In a monocular's eyepiece, the first lens needs a retainer, and the picture needs a crisp round border. One part should do both. Measure from the lens's flat face toward the front of the instrument.

The lens is 10 mm across and weighs well under a gram. The cell round it has an M10.5 x 0.35 thread from the lens face out to 3.8 mm, then a 10.6 mm bore for another 9 mm to the open end, through which the part is fitted. The front lens has a focal length of 89 mm and forms its picture 3.2 mm from the flat face. We want a field of 5.5 degrees. At the lens itself the light needs 9.3 mm clear. Stray reflections must not reach the eye. Volume: 50,000 a year.

The border is sharp only if its edge lies in the picture's plane, 3.2 mm from the lens. Its diameter follows from the field: 2 x 89 x tan 2.75° = 8.55 mm, so 8.6 mm.

From that edge the bore widens in a cone to 9.3 mm at the lens and stays out of the light. In front of it a straight land of 0.6 mm gives the thin edge some body. The whole ring is 3.8 mm long and fills the thread.

The flat end bears on the lens's rim outside the 9.3 mm circle. I turn the ring from 6061-T6 tube and anodise it black against reflections. A chamfer starts the fine thread, and two slots 1 mm wide in the front face take a key that reaches down the open bore. Lacquer locks it.

The model, in CadQuery:

```python
"""Field stop ring."""

import cadquery as cq

BREAK = 0.2
KEY_SLOT_W, KEY_SLOT_DEPTH = 1, 0.4
STOP_GAP = 3.2
CELL_BORE = 9.3
RETAINER_D = 10.5
STOP_D, STOP_RING_L = 8.6, 3.8  # the field lens's ring is the field stop


def turned(outline):
    """A round piece from its (diameter, z) corners."""
    return (
        cq.Workplane("XZ")
        .polyline([(d / 2, z) for d, z in outline])
        .close()
        .revolve(360, (0, 0), (0, 1))
    )


STOP_RING_BORE = [(CELL_BORE, 0), (STOP_D, STOP_GAP), (STOP_D, STOP_RING_L)]
d = RETAINER_D
bore = STOP_RING_BORE

length = bore[-1][1]
ring = turned([(d - 2 * BREAK, 0), (d, BREAK), (d, length), *bore[::-1]])
key_slot = cq.Workplane("XY", origin=(0, 0, length)).box(
    2 * d, KEY_SLOT_W, 2 * KEY_SLOT_DEPTH
)

result = ring.cut(key_slot)
```
